Each glove port of a vacuum box is closed by a cap while the box is pumped. The cap hangs on a flat steel crossbar, 8 mm thick, with a 10 mm clearance hole near each end. Behind each hole stands a fixed stainless post, tapped M8 to a depth of 15 mm; its end is 1 mm below the crossbar's underside. Your part draws the crossbar toward the post and so starts the cap's seal.

It is tightened by fingers alone, to about 0.6 N m, and comes right off each time the cap is removed, often several times a day. Fingers may be in thin gloves. The air is dry, with some ethanol. Four per box, 600 a year.

A stainless screw run in and out of a stainless post by hand would sooner or later gall. Free-cutting brass does not, and it turns quickly, so the whole knob is one piece of C360 from bar, nickel plated.

The head is 38 mm across and 12 thick, with a knurled rim. At 0.6 N m the fingers press with 600 / 38 = 16 N on each side, which is easy in gloves. Below it a neck of 16 mm diameter, 5 mm long, bears on the crossbar around the 10 mm hole. It lifts the rim off the bar, so that fingertips reach behind it.

The M8 thread is 20 mm long. Less 8 mm of crossbar and the 1 mm gap, 11 mm enters the post. That is more than the thread's diameter, and stops short of the 15 mm depth, so the knob always clamps the bar before it bottoms.

The part in CadQuery (millimetres):

```python
"""Cap knob."""

from math import ceil
import cadquery as cq

KNOB_D, KNOB_T, KNOB_NECK, KNOB_THREAD_L = 38, 12, (16, 5), 20
COARSE = {3: 0.5, 4: 0.7, 5: 0.8, 6: 1, 8: 1.25, 12: 1.75}


def relief(d, pitch):
    """Diameter and width of the groove that a thread runs out in."""
    return d - min(1.5 * pitch, pitch + 1), ceil(1.5 * pitch)


def screw_end(d, length, pitch=None, lead=None):
    """A male thread from a shoulder at z = 0 downward."""
    pitch = pitch or COARSE[d]
    (neck, width), lead = relief(d, pitch), lead or 0.7 * pitch
    return (
        cq.Workplane("XZ")
        .polyline([
            (0, 0), (neck / 2, 0), (neck / 2, -width), (d / 2, -width),
            (d / 2, lead - length), (d / 2 - lead, -length), (0, -length),
        ])
        .close()
        .revolve(360, (0, 0, 0), (0, 1, 0))
    )


knob = (
    cq.Workplane("XY", origin=(0, 0, KNOB_NECK[1]))
    .circle(KNOB_D / 2)
    .extrude(KNOB_T)  # knurled
    .edges("%CIRCLE")
    .chamfer(1.5)
)
neck = cq.Workplane("XY").circle(KNOB_NECK[0] / 2).extrude(KNOB_NECK[1])

result = knob.union(neck).union(screw_end(8, KNOB_THREAD_L))
```
